- Clamps an encoder's mounting ring to a wall inside a motor. With its screw loosened, the ring must turn for alignment.
- Datum: the ring's axis, and the wall's face, z = 0.
- Ring: 46 mm across, 3 mm thick, flat on the wall; its rim is free for 2.5 mm inward.
- Above the ring hangs the encoder's case, also 46 mm across: 4.4 mm clear of the ring, and it may come 1.2 mm nearer.
- Screw: M3, in the wall at radius 27; it pulls with 1200 N when tight.
- The wall is flat out to radius 34.
- Two clips face each other across the ring.
- Heat up to 116 °C.
- Yearly need: 16,000.

A small lever does this: a toe on the ring, a heel on the wall and the screw between them. Its side view never changes across its width, so it is extruded in 6061-T6, sawn into 10 mm pieces and drilled 3.4 mm.

The toe reaches 1.5 mm over the rim. The heel stands 4.5 to 6 mm beyond the screw. Between them the underside is relieved by 0.5 mm, so the screw's pull goes to toe and heel and not into the wall beneath. A gap of 0.4 mm to the ring's edge lets the ring turn.

Of the 1200 N about 630 N reaches the toe, 4.8 mm from the screw. Beside the hole the clip is 5 mm high with 6.6 mm of width left: 630 x 4.8/27.5 gives about 110 MPa, under half the alloy's yield. The toe itself, 2.5 mm thick, sees about 70 MPa.

CAD program (CadQuery, mm):

```python
"""Ring clip. Its toe bears on the ring's rim, its heel stands on the wall; the origin is on the screw's axis, level with the toe."""

import cadquery as cq

CLEAR = {2: 2.2, 3: 3.4, 4: 4.5}
RING_T = 3
CLIP_W = 10
CLIP_T = 2.5
CLIP_TOE = 5.5
CLIP_FRONT = 3.6
CLIP_HEEL = 4.5
CLIP_RELIEF = 0.5


def section(points, width):
    """A bar of the given width about the XZ plane, its outline from (x, z) or (x, z, corner radius)."""
    body = cq.Workplane("XZ").polyline([p[:2] for p in points]).close().extrude(width / 2, both=True)
    for x, z, radius in (p for p in points if len(p) == 3):
        body = body.edges(cq.selectors.NearestToPointSelector((x, 0, z))).fillet(radius)
    return body


def clip_body():
    back, belly = CLIP_HEEL + 1.5, CLIP_RELIEF - RING_T
    return section([(-CLIP_TOE, 0), (-CLIP_FRONT, 0, 0.3), (-CLIP_FRONT, belly, 0.4), (CLIP_HEEL - CLIP_RELIEF, belly), (CLIP_HEEL, -RING_T), (back, -RING_T), (back, CLIP_T, 1), (-CLIP_TOE, CLIP_T, 0.8)], CLIP_W)


result = clip_body().faces(">Z").workplane(origin=(0, 0, 0)).hole(CLEAR[3])
```
